Housing of a submersible pool-cleaner gearmotor; 10,000 a year. Datum: middle of the lid's outer face, z out along the shaft, y up, x toward the cable.

- Lid: oval, 105 x 163, underside at z -4. Its spigot, 96.2 x 154.2, reaches z -11 inside a 2.5 mm sealing cord. Six 4.2 mm tapping screws reach 15 mm below it at (±49, ±50) and (-17.5, ±79.5).
- Gear frame: rests at z -18.5 on (±26.5, 52.5) and (±20, -57), where 3.5 mm tapping screws reach 7 mm below that. Its rear plate spans x ±32, y -48 to 42.
- Motor: 42 across, centre (0, -24), back to z -90.
- M16 gland, 20 mm hexagon: y 25.5, z -46.
- Junction board: 42 x 18 x 1.6, y 50 to 68, underside at z -22.3. Two 2.2 mm tapping screws hold it at (±17, 63). Its headers sit at (±10, 54), and the cable's 4.4 mm loom rises to it at (10, 44.6).
- Desiccant bag: 22 x 12 x 20, centre (0, -66.5), z -51.8 to -31.8.
- Holes for the cleaner's screws, along x: 4 mm at x -8.5, y ±90.5, z -15.5; 5 mm at x 41, (y 63, z -63.5) and (y -63, z -88.5).
- Foot, on the side away from the gland: a 4.6 mm bead along x at y -63.3, z -64.5, out to x -90.3.
- Loads: 5 N m reaction; chlorinated water at 3 m.
- Depth limit: z -110.

The case has to be watertight, hold a gear frame and meet four odd mounting points, so I mould it in one piece from PBT-GF30.

- Most walls are 3 to 4 mm. The side wall, 65 mm deep and 2.8 mm thick at its front edge, sees roughly 0.5 x 0.03 x 65² / 2.8² = 8 MPa at 3 m.
- Only the motor needs full depth, so above y 8 the back slopes forward at 34 degrees, toward the nearer upper mount.
- The cord lies on a ledge 1.85 mm deep. The lid squeezes it 26%, whatever the oval's moulded size.
- Four posts with 2.9 mm pilots carry the frame. Ribs guide its rear plate with 0.2 mm of play.
- A raised hexagon round the gland hole stops the gland turning.
- The side holes run along x, the gland's within 1 degree, so pins on one slide form them.
- The sprue's scar sits in a 1 mm recess, with a dome behind it to keep the wall even.
- A beaded fin stands on the side away from the gland.

The part in CadQuery (millimetres):

```python
"""Case."""

import cadquery as cq
from math import acos, atan2, cos, degrees, hypot, radians, sin, sqrt, tan


def polar(radius, angle, centre=(0, 0)):
    return (centre[0] + radius * cos(radians(angle)), centre[1] + radius * sin(radians(angle)))


def bearing_of(a, b):
    return degrees(atan2(b[1] - a[1], b[0] - a[0]))


def about(centre, points):
    return [(centre[0] + x, centre[1] + y) for x, y in points]


def slope(angle):
    return tan(radians(angle))


OVAL_A, OVAL_B = 52.5, 81.5
LID_T = 4
EAR_R = 4.6
SIDE_SCREW, END_SCREW = (49, 50), (-17.5, 79.5)
SIDE_EAR_FEET, END_EAR_FEET = (27, 66), (-3, -26.5)  # y of the side ears' feet on the oval, x of the end ears'
SIDE_SCREWS = [(sx * SIDE_SCREW[0], sy * SIDE_SCREW[1]) for sx in (1, -1) for sy in (1, -1)]
END_SCREWS = [(END_SCREW[0], sy * END_SCREW[1]) for sy in (1, -1)]
LID_SCREWS = SIDE_SCREWS + END_SCREWS
HUB_END = -10
LIP = 1.1
REBATE = 1.85
WALL, OVAL_WALL = 3.2, 3.8
DRAFT, SMALL_DRAFT = 1, 0.6
SLIDE_X = 20  # the two sides beyond this are drawn sideways
FLANGE_BACK, BOSS_BACK, OVAL_BACK, BACK = -6.5, -24, -31, -96
BOX_X, BOX_TOP, BOX_BOTTOM = 42.5, 50, -54
TOP_FALL, BOTTOM_RISE, BOX_EDGE_R = 1, 2, 3  # top and bottom lean in toward the side walls
KNEE_Y, BACK_SLOPE, KNEE_R = 8, 34, 12
STEP_X, STEP_BOTTOM, STEP_BACK, STEP_R = 14.5, -78.3, -55, 7
KNOB_Y, KNOB_R, KNOB_BACK = -61.5, 8.5, -66.5
FRONT_TAB_X, FRONT_TAB_T, FRONT_TAB_Y, FRONT_TAB_BACK = -7, 3, 96.5, -30
FRONT_HOLE_Y, FRONT_HOLE_Z, FRONT_HOLE_D = 90.5, -15.5, 4
REAR_TAB_X, REAR_TAB_T, REAR_TAB_Y, REAR_TAB_W = 42, 2.4, 70, 16
REAR_TABS = {1: (-54, 21), -1: (-79, 25)}  # side in y: z of the tab's front, x of its gusset's toe
REAR_HOLE_Y, REAR_HOLE_IN, REAR_HOLE_D = 63, 9.5, 5
GUSSET_T = 2.5
FOOT_TIP, FOOT_D, FOOT_FIN_T, FOOT_ROOT_Y = (-88, -63.3, -64.5), 4.6, 2.4, -30
GLAND_Y, GLAND_Z, GLAND_AF, SURROUND_AF, SURROUND_H = 25.5, -46, 20, 27, 3
GLAND_HOLE_D, GLAND_SEAT_D, GLAND_SEAT_DEPTH = 16.2, 19.9, 1.15  # for an M16 gland and its O-ring 16 x 1.5
PILOT_D, PILOT_DEPTH, PILOT_MOUTH_D = 3.5, 17.5, 4.5
WEB_CORE, WEB_CORE_D = (43, 51), 3  # keeps the side bosses' webs thin
OVAL_FLOOR, FLOOR = OVAL_BACK + WALL, BACK + WALL
ROOM_X, ROOM_TOP, ROOM_BOTTOM, ROOM_R, FLOOR_R = 39.7, 47.4, -52, 2.5, 1.5  # the rear room at the oval's floor
GATE_RECESS_D, GATE_RECESS_DEPTH, GATE_DOME_D = 12, 1, 13.6  # sinks the sprue's scar below the back; a dome inside keeps the wall even
BUSH_SHOULDER = HUB_END
BUSH_FLANGE_T = 6
MOTOR = (0, -24)
PLATE_T, PLATE_GAP, PLATE_X, PLATE_Y, PLATE_R = 2.5, 17, 32, (-48, 42), 7
FRONT_PLATE = BUSH_SHOULDER - BUSH_FLANGE_T - PLATE_T  # z of its inner face
DECK = FRONT_PLATE - PLATE_GAP  # z of the rear plate's inner face
CASE_RIB_X, CASE_RIB_Y, CASE_RIB_TOP, CASE_RIB_W, CASE_RIB_PLAY = 17, (5, -39), DECK + 3, 1.8, 0.2
TOP_POST, BOTTOM_POST = (26.5, 52.5), (20, -57)
POSTS = [(sx * x, y) for x, y in (TOP_POST, BOTTOM_POST) for sx in (1, -1)]
POST_D = 7.6
POST_PILOT_D = 2.9
POST_PILOT_DEPTH = 8.5
BOARD_AT, BOARD_T, BOARD_X, BOARD_Y, BOARD_R = (0, 54), 1.6, 21, (-4, 14), 3  # its origin lies between the two rows of pins
BOARD_HOLES = [(17, 9), (-17, 9)]
BOARD_BOSS_D, BOARD_BOSS_H, BOARD_PILOT_D, BOARD_PILOT_DEPTH = 5, 5.5, 1.8, 6
BOARD_FACE = OVAL_FLOOR + BOARD_BOSS_H + BOARD_T
HEADER_X = 10  # the cable's header on the gland's side, the motor's on the other
LOOM_D = 4.4
GLAND_PLACE = cq.Plane(
    origin=(BOX_X, GLAND_Y, GLAND_Z),
    xDir=(-sin(radians(DRAFT)), 0, -cos(radians(DRAFT))),
    normal=(cos(radians(DRAFT)), 0, -sin(radians(DRAFT))),
)  # square to the wall's drafted inside
GLAND_WALL = BOX_X - ROOM_X + (OVAL_FLOOR - GLAND_Z) * slope(DRAFT)


def loft(*wires, ruled=False):
    return cq.Workplane(obj=cq.Solid.makeLoft(list(wires), ruled)).clean()


def rounded(points, *fillets):
    """A closed polygon; each fillet is a radius and the indices of its corners."""
    face = cq.Face.makeFromWires(cq.Wire.makePolygon([cq.Vector(*p) for p in points], close=True))
    for r, corners in fillets:
        places = [cq.Vector(*points[i]) for i in corners]
        face = face.fillet2D(r, [v for v in face.Vertices() if any((v.Center() - c).Length < 0.01 for c in places)])
    return face.outerWire()


def cones(places, z, bottom_r, top_r, height):
    """Upright cones that stand at height z."""
    cone = cq.Solid.makeCone(bottom_r, top_r, height)
    return cq.Workplane("XY", origin=(0, 0, z)).pushPoints(places).eachpoint(lambda loc: cone.moved(loc), True)


def bars(places, width, depth, z, height, taper):
    """Rectangular bars from height z, with draft on all four sides."""
    inset = abs(height) * slope(taper)
    bar = (
        cq.Workplane("XY")
        .rect(width, depth)
        .workplane(offset=height)
        .rect(width - 2 * inset, depth - 2 * inset)
        .loft()
        .val()
    )
    return cq.Workplane("XY", origin=(0, 0, z)).pushPoints(places).eachpoint(lambda loc: bar.moved(loc), True)


def oval(inset, z):
    """The lid's oval, made smaller all round, at height z."""
    return cq.Workplane("XY", origin=(0, 0, z)).ellipse(OVAL_A - inset, OVAL_B - inset).val()


def tangent_point(centre, radius, point, side):
    return polar(radius, bearing_of(centre, point) + side * degrees(acos(radius / hypot(point[0] - centre[0], point[1] - centre[1]))), centre)


def ears():
    """The six pointed ears round the lid screws."""
    side_feet = [(OVAL_A * sqrt(1 - (y / OVAL_B) ** 2), y) for y in SIDE_EAR_FEET]
    end_feet = [(x, OVAL_B * sqrt(1 - (x / OVAL_A) ** 2)) for x in END_EAR_FEET]
    s = cq.Workplane("XY", origin=(0, 0, -LID_T))
    for centre, (a, b), flips in ((SIDE_SCREW, side_feet, (1, -1)), (END_SCREW, end_feet, (1,))):
        start, end = tangent_point(centre, EAR_R, a, 1), tangent_point(centre, EAR_R, b, -1)
        tip = polar(EAR_R, bearing_of(start, end) - 90, centre)
        inner = [(0.97 * x, 0.97 * y) for x, y in (b, a)]
        for sx in flips:
            for sy in (1, -1):
                p = [(sx * x, sy * y) for x, y in (end, b, *inner, a, start, tip)]
                s = s.polyline(p[:-1]).threePointArc(p[-1], p[0]).close()
    return s


def before(z):
    """All that lies in front of a rear face at z, which leans by the draft where the slides form it."""
    rise = z + 40 * slope(DRAFT)
    return (
        cq.Workplane("XZ")
        .polyline([(-SLIDE_X, z), (SLIDE_X, z), (SLIDE_X + 40, rise), (SLIDE_X + 40, 5), (-SLIDE_X - 40, 5), (-SLIDE_X - 40, rise)])
        .close()
        .extrude(110, both=True)
    )


def box_side(x, top, bottom, back, front, corner_r, knee_r, draft):
    """The rear box seen from the side: a flat back below the knee, a sloping one above it."""
    knee = KNEE_Y - (back - BACK) * slope(BACK_SLOPE / 2)
    shoulder = back + (top - knee) * slope(BACK_SLOPE)
    points = [(bottom, back), (knee, back), (top, shoulder), (top + (front - shoulder) * slope(draft), front), (bottom - (front - back) * slope(draft), front)]
    return rounded([(x, y, z) for y, z in points], (corner_r, [0]), (knee_r, [1, 2]))


def u_section(centre_y, radius, to_y, z):
    """A half round that runs on straight to to_y."""
    return (
        cq.Workplane("XY", origin=(0, 0, z))
        .moveTo(-radius, centre_y)
        .threePointArc((0, centre_y - radius), (radius, centre_y))
        .lineTo(radius, to_y)
        .lineTo(-radius, to_y)
        .close()
        .val()
    )


def step_body(inset, front):
    """The rounded step under the rear box; with an inset, the pocket in it."""
    p = bars([(0, STEP_BOTTOM + inset + 16)], 2 * (STEP_X - inset), 32, front, STEP_BACK + inset - front, DRAFT)
    p = p.edges("<Z").edges("<Y").fillet(STEP_R - inset)
    return (
        p.edges()
        .filter(lambda e: abs(e.Center().x) > 5 and e.Center().z < front - 1 and e.Center().y < STEP_BOTTOM + 25)
        .fillet(1 if inset else 2)
    )


def knob_body(inset):
    front, back = STEP_BACK + inset + 1, KNOB_BACK + inset
    p = loft(
        u_section(KNOB_Y, KNOB_R - inset, BOX_BOTTOM + 6, front),
        u_section(KNOB_Y, KNOB_R - inset - (front - back) * slope(DRAFT), BOX_BOTTOM + 6, back),
    )
    return p.edges("<Z").edges("not >Y").fillet(1 if inset else 2)


def rear_tab_front(side):
    """The plane of a rear tab's front; it leans for the slide."""
    return cq.Plane(origin=(REAR_TAB_X, 0, REAR_TABS[side][0]), xDir=(1, 0, -slope(SMALL_DRAFT)), normal=(slope(SMALL_DRAFT), 0, 1))


def rear_tab(side):
    (z, toe), x, root = REAR_TABS[side], REAR_TAB_X - REAR_TAB_T, side * 44
    wall_y = BOX_TOP if side > 0 else -BOX_BOTTOM
    tab = (
        cq.Workplane("XZ", origin=(0, root, 0))
        .polyline([(x - 0.2, z + 1), (x, z - REAR_TAB_W), (REAR_TAB_X, z - REAR_TAB_W), (REAR_TAB_X, z + 1)])
        .close()
        .extrude(-side * (REAR_TAB_Y - abs(root)))
    )
    gusset = (
        cq.Workplane("XY", origin=(0, 0, z + 1))
        .polyline([(x + 1, side * REAR_TAB_Y), (x - 0.3, side * REAR_TAB_Y), (toe, side * (wall_y - 0.5)), (toe, root), (x + 1, root)])
        .close()
        .extrude(-GUSSET_T - 1)
    )
    return tab.union(gusset).intersect(cq.Workplane(rear_tab_front(side)).rect(300, 300).extrude(-50))


def case_outside():
    """The case as one solid, before it is hollowed and pierced."""
    front = loft(oval(0, -LID_T), oval((-LID_T - OVAL_BACK + 1) * slope(DRAFT), OVAL_BACK - 1)).intersect(before(OVAL_BACK))

    flange = ears().extrude(-LID_T - 1).intersect(before(FLANGE_BACK))

    r = EAR_R - 0.1
    bosses = cq.Workplane("XY", origin=(0, 0, -LID_T))
    for x, y in SIDE_SCREWS:
        side = 1 if x > 0 else -1
        a, b = [(x + side * r * sin(radians(2)), y + k * r * cos(radians(2))) for k in (1, -1)]
        bosses = (
            bosses.moveTo(*a)
            .threePointArc((x + side * r, y), b)
            .lineTo(b[0] - side * 15, b[1] - 15 * slope(2))
            .lineTo(a[0] - side * 15, a[1] + 15 * slope(2))
            .close()
        )
    bosses = (
        bosses.extrude(BOSS_BACK)
        .union(cones(END_SCREWS, BOSS_BACK - LID_T, r + BOSS_BACK * slope(SMALL_DRAFT), r, -BOSS_BACK))
        .intersect(before(BOSS_BACK))
    )

    lean = (BOX_X - SLIDE_X) * slope(SMALL_DRAFT)
    middle = (BOX_TOP, BOX_BOTTOM, BACK)
    outer = (BOX_TOP - TOP_FALL, BOX_BOTTOM + BOTTOM_RISE, BACK + lean)
    box = loft(
        *[box_side(x, *sizes, BOSS_BACK + 2, BOX_EDGE_R + 1, KNEE_R, DRAFT) for x, sizes in ((-BOX_X, outer), (-SLIDE_X, middle), (SLIDE_X, middle), (BOX_X, outer))],
        ruled=True,
    )
    box = (
        box.edges()
        .filter(lambda e: abs(abs(e.Center().x) - BOX_X) < 0.01 and e.Center().z < BOSS_BACK)
        .fillet(BOX_EDGE_R)
    )

    p = front.union(flange).union(bosses).union(box).union(step_body(0, OVAL_BACK + 1)).union(knob_body(0))
    for side in (1, -1):
        # front tab, with a gusset in the plane of the flange
        p = p.union(bars([(FRONT_TAB_X - FRONT_TAB_T / 2, side * (FRONT_TAB_Y - 9))], FRONT_TAB_T + 0.4, 18, -LID_T, FRONT_TAB_BACK + LID_T, SMALL_DRAFT))
        x = FRONT_TAB_X - FRONT_TAB_T
        p = p.union(
            cq.Workplane("XY", origin=(0, 0, -LID_T))
            .polyline([(x + 1, side * FRONT_TAB_Y), (x - 1.5, side * FRONT_TAB_Y), (x - 9, side * 83), (x + 1, side * 78)])
            .close()
            .extrude(FLANGE_BACK + LID_T)
        )
        p = p.union(rear_tab(side))

    # foot on the far side: a bead on the edge of a fin
    x, y, z = FOOT_TIP
    root = -SLIDE_X
    r = FOOT_D / 2
    bead = (
        cq.Workplane("XY", origin=FOOT_TIP)
        .polyline([(0, r), (root - x, r + (root - x) * slope(SMALL_DRAFT)), (root - x, 0), (-r, 0)])
        .threePointArc(polar(r, 135), (0, r))
        .close()
        .revolve(360, (0, 0, 0), (1, 0, 0))
    )
    sections = []
    for at_x, top in ((root, FOOT_ROOT_Y), (1 - BOX_X, FOOT_ROOT_Y), (x, y + 3.5)):
        half = FOOT_FIN_T / 2 + (at_x - x) * slope(SMALL_DRAFT)
        sections.append(rounded([(at_x, y, z - half), (at_x, top, z - half), (at_x, top, z + half), (at_x, y, z + half)]))
    p = p.union(bead).union(loft(*sections, ruled=True))

    # surround that keeps the gland from turning
    p = p.union(cq.Workplane(GLAND_PLACE).workplane(offset=-2).polygon(6, SURROUND_AF / cos(radians(30))).extrude(SURROUND_H + 2))
    p = p.cut(cq.Workplane(GLAND_PLACE).polygon(6, (GLAND_AF + 0.4) / cos(radians(30))).extrude(SURROUND_H + 1))
    return p.cut(cones([MOTOR], BACK, GATE_RECESS_D / 2, GATE_RECESS_D / 2 - GATE_RECESS_DEPTH, GATE_RECESS_DEPTH))


def plate_outline(inset, z):
    x, low, high = PLATE_X - inset, PLATE_Y[0] + inset, PLATE_Y[1] - inset
    return rounded([(-x, low, z), (x, low, z), (x, high, z), (-x, high, z)], (PLATE_R - inset, range(4)))


def case_room():
    """The inside of the case, which the core forms: seal rebate, oval with its posts, rear box with its ribs, and the holes in the bosses."""
    low = ROOM_BOTTOM + BOTTOM_RISE
    half = [(SLIDE_X, ROOM_BOTTOM), (ROOM_X - 3.5, low - 0.3), (ROOM_X, low + 6.5), (ROOM_X, ROOM_TOP - TOP_FALL - 0.4), (SLIDE_X, ROOM_TOP)]  # its corners stay inside the oval
    points = [(x, y, OVAL_FLOOR) for x, y in half + [(-x, y) for x, y in half[::-1]]]
    plan = rounded(points, (ROOM_R, [i for i, point in enumerate(points) if abs(point[0]) > SLIDE_X + 1]))
    depth = OVAL_FLOOR - BACK
    box = loft(plan, plan.offset2D(-depth * slope(DRAFT), "intersection")[0].translate(cq.Vector(0, 0, -depth)))
    side_view = box_side(-BOX_X, ROOM_TOP - 0.4, BOX_BOTTOM, FLOOR, OVAL_FLOOR + 1, 1, KNEE_R - WALL, 3)
    box = box.intersect(cq.Workplane(obj=cq.Solid.extrudeLinear(side_view, [], cq.Vector(2 * BOX_X, 0, 0))))
    box = box.edges("<Z").filter(lambda e: e.Center().y < 0).fillet(FLOOR_R)
    # ribs that guide the rear gear plate all round; two of the upper ones pinch the cable's loom by their draft
    beside = [(sx * (PLATE_X + CASE_RIB_PLAY + 5), y) for sx in (1, -1) for y in CASE_RIB_Y]
    upper = [-CASE_RIB_X] + [HEADER_X + sx * (LOOM_D + CASE_RIB_W) / 2 for sx in (1, -1)]
    above = [(x, PLATE_Y[1] + CASE_RIB_PLAY + 5) for x in upper]
    below = [(sx * CASE_RIB_X, PLATE_Y[0] - CASE_RIB_PLAY - 5) for sx in (1, -1)]
    box = box.cut(bars(beside, 10, CASE_RIB_W, CASE_RIB_TOP, BACK - CASE_RIB_TOP, -SMALL_DRAFT))
    box = box.cut(bars(above + below, CASE_RIB_W, 10, CASE_RIB_TOP, BACK - CASE_RIB_TOP, -SMALL_DRAFT))
    box = box.union(loft(plate_outline(0, CASE_RIB_TOP - 2.5), plate_outline(-3 * slope(30), CASE_RIB_TOP + 0.5)))  # their lead-in

    p = loft(oval(LIP, -LID_T), oval(LIP + REBATE * slope(DRAFT), -LID_T - REBATE))
    p = p.union(loft(oval(OVAL_WALL, -LID_T - REBATE), oval(OVAL_WALL + (-LID_T - REBATE - OVAL_FLOOR) * slope(SMALL_DRAFT), OVAL_FLOOR)))
    p = p.union(box).union(step_body(WALL, OVAL_FLOOR)).union(knob_body(WALL))
    p = p.cut(cones([MOTOR], FLOOR, GATE_DOME_D / 2, GATE_DOME_D / 2 - GATE_RECESS_DEPTH, GATE_RECESS_DEPTH))
    # posts of the drive, bosses of the board, and a rib under the board's plugs
    for places, outside, top, pilot, depth in ((POSTS, POST_D, FRONT_PLATE, POST_PILOT_D, POST_PILOT_DEPTH),
                                               (about(BOARD_AT, BOARD_HOLES), BOARD_BOSS_D, BOARD_FACE - BOARD_T, BOARD_PILOT_D, BOARD_PILOT_DEPTH)):
        p = p.cut(cones(places, OVAL_FLOOR, outside / 2 + (top - OVAL_FLOOR) * slope(DRAFT), outside / 2, top - OVAL_FLOOR))
        p = p.cut(cones(places, OVAL_FLOOR, outside / 2 + 0.7, outside / 2, 0.7))
        p = p.union(cones(places, top - depth, pilot / 2 - depth * slope(SMALL_DRAFT), pilot / 2, depth))
        p = p.union(cones(places, top - 0.5, pilot / 2 - 0.1, pilot / 2 + 0.3, 0.5))
    p = p.cut(bars([(BOARD_AT[0], BOARD_AT[1] + BOARD_Y[0] + CASE_RIB_W / 2)], 2 * (BOARD_X - BOARD_R), CASE_RIB_W, OVAL_FLOOR, BOARD_BOSS_H, DRAFT))
    p = p.union(cones(LID_SCREWS, -LID_T - PILOT_DEPTH, PILOT_D / 2 - 0.1, PILOT_D / 2 + 0.1, PILOT_DEPTH))
    p = p.union(cones(LID_SCREWS, -LID_T - 0.8, PILOT_D / 2, PILOT_MOUTH_D / 2, 0.8))
    web_cores = [(sx * WEB_CORE[0], sy * WEB_CORE[1]) for sx in (1, -1) for sy in (1, -1)]
    return p.union(cones(web_cores, -LID_T - PILOT_DEPTH, WEB_CORE_D / 2 - 0.2, WEB_CORE_D / 2, PILOT_DEPTH))


def case_side_holes():
    """The holes along x, which the pins of the gland side's slide form."""
    front = (
        cq.Workplane("YZ", origin=(FRONT_TAB_X - FRONT_TAB_T / 2, 0, 0))
        .pushPoints([(side * FRONT_HOLE_Y, FRONT_HOLE_Z) for side in (1, -1)])
        .circle(FRONT_HOLE_D / 2)
        .extrude((FRONT_TAB_T + 1) / 2, both=True)
    )
    rear = (
        cq.Workplane("YZ", origin=(REAR_TAB_X - REAR_TAB_T / 2, 0, 0))
        .pushPoints([(side * REAR_HOLE_Y, REAR_TABS[side][0] - REAR_HOLE_IN) for side in (1, -1)])
        .circle(REAR_HOLE_D / 2)
        .extrude((REAR_TAB_T + 1) / 2, both=True)
    )
    gland = cq.Workplane(GLAND_PLACE).circle(GLAND_HOLE_D / 2).extrude(-GLAND_WALL - 1)
    seat = cq.Workplane(GLAND_PLACE).circle(GLAND_SEAT_D / 2).extrude(-GLAND_SEAT_DEPTH)
    return front.union(rear).union(gland).union(seat)


result = case_outside().cut(case_room()).cut(case_side_holes())
```
